The tilt latch of a glass lifter is opened by hand, and I need the link between its shaft and the grip. The shaft ends in a 12 mm square, its corners turned to 16 mm across, 5.5 mm long from its shoulder, followed by an M10 thread with a lock nut 16 mm across flats. The grip is a plain 12 mm stainless bar that stands out 65 mm, parallel to the shaft. The arm's cheek lies 1.5 mm behind the shoulder, and the grip's root swings over it.

Opening takes 11.5° against a spring that reaches 1.2 N m, and a gloved hand should hardly notice it. When the latch is loaded it won't move, and somebody will pull anyway: allow 300 N at the grip's end. There must be no slack between grip and shaft. Outdoor use, 300 a year.

At 45 mm between shaft and grip, the spring's 1.2 N m is felt as 27 N, an easy pull. The crank is an 8 mm S355 plate, laser-cut with its square hole, so no broaching is needed.

The 8 mm matters to the fit. The shaft's square is 5.5 mm long, so the plate stands 2.5 mm beyond it and the nut clamps the plate against the shoulder. That takes up the 0.2 mm of clearance in the 12.2 mm square.

The stubborn pull of 300 N acts up to 65 mm out, which is 69 mm from the middle of the plate, and twists the plate with 20.7 N m. Over a width of 26 mm that is about 46 MPa. Bending beside the square, 13.5 N m, gives only 14 MPa.

Round ends of 14 and 13 mm radius, joined by tangents, keep nearly 6 mm of steel at the square's corners and 7 mm round the grip. The bar sits in a 12.2 mm hole, ends 1 mm short of the plate's back and is welded in. The weld at the back must lie flush, as the cheek is only 1.5 mm away.

The part in build123d (millimetres):

```python
"""Handle crank."""

from math import acos, radians
from build123d import *

SQUARE = 12
HANDLE_CRANK_L = 45
CRANK_T = 8
HANDLE_D = 12
CUT = Mode.SUBTRACT


def rod(d, z0, z1, at=((0, 0),), on=Plane.XY, mode=Mode.ADD):
    with BuildSketch(on.offset(z0)) as circles:
        with Locations(*at):
            Circle(d / 2)
    extrude(circles.sketch, z1 - z0, mode=mode)


def bore(d, z0, z1, at=((0, 0),), on=Plane.XY):
    rod(d, z0, z1, at, on, CUT)


def block(length, width, z0, z1, at=((0, 0),), r=0, on=Plane.XY, mode=Mode.ADD):
    with BuildSketch(on.offset(z0)) as plan:
        with Locations(*at):
            RectangleRounded(length, width, r) if r else Rectangle(length, width)
    extrude(plan.sketch, z1 - z0, mode=mode)


def plate(sketch, t, on=Plane.XY, mode=Mode.ADD):
    extrude(on * sketch, t, dir=on.z_dir, mode=mode)


def tangent_link(r0, to, r1):
    """Two circles, about the origin and about a point, and the straight sides that touch both."""
    far = Vector(to)
    turn = acos((r0 - r1) / far.length) / radians(1)
    way = far.normalized()
    left, right = way.rotate(Axis.Z, turn), way.rotate(Axis.Z, -turn)
    with BuildSketch() as link:
        with BuildLine():
            ThreePointArc(left * r0, -way * r0, right * r0)
            Line(right * r0, far + right * r1)
            ThreePointArc(far + right * r1, far + way * r1, far + left * r1)
            Line(far + left * r1, left * r0)
        make_face()
    return link.sketch


length = HANDLE_CRANK_L
hole = HANDLE_D + 0.2

shape = tangent_link(14, (length, 0), round(hole / 2) + 7)
with BuildPart() as crank:
    plate(shape, CRANK_T)
    block(SQUARE + 0.2, SQUARE + 0.2, 0, CRANK_T, r=1, mode=CUT)
    bore(hole, 0, CRANK_T, [(length, 0)])

result = crank.part
```
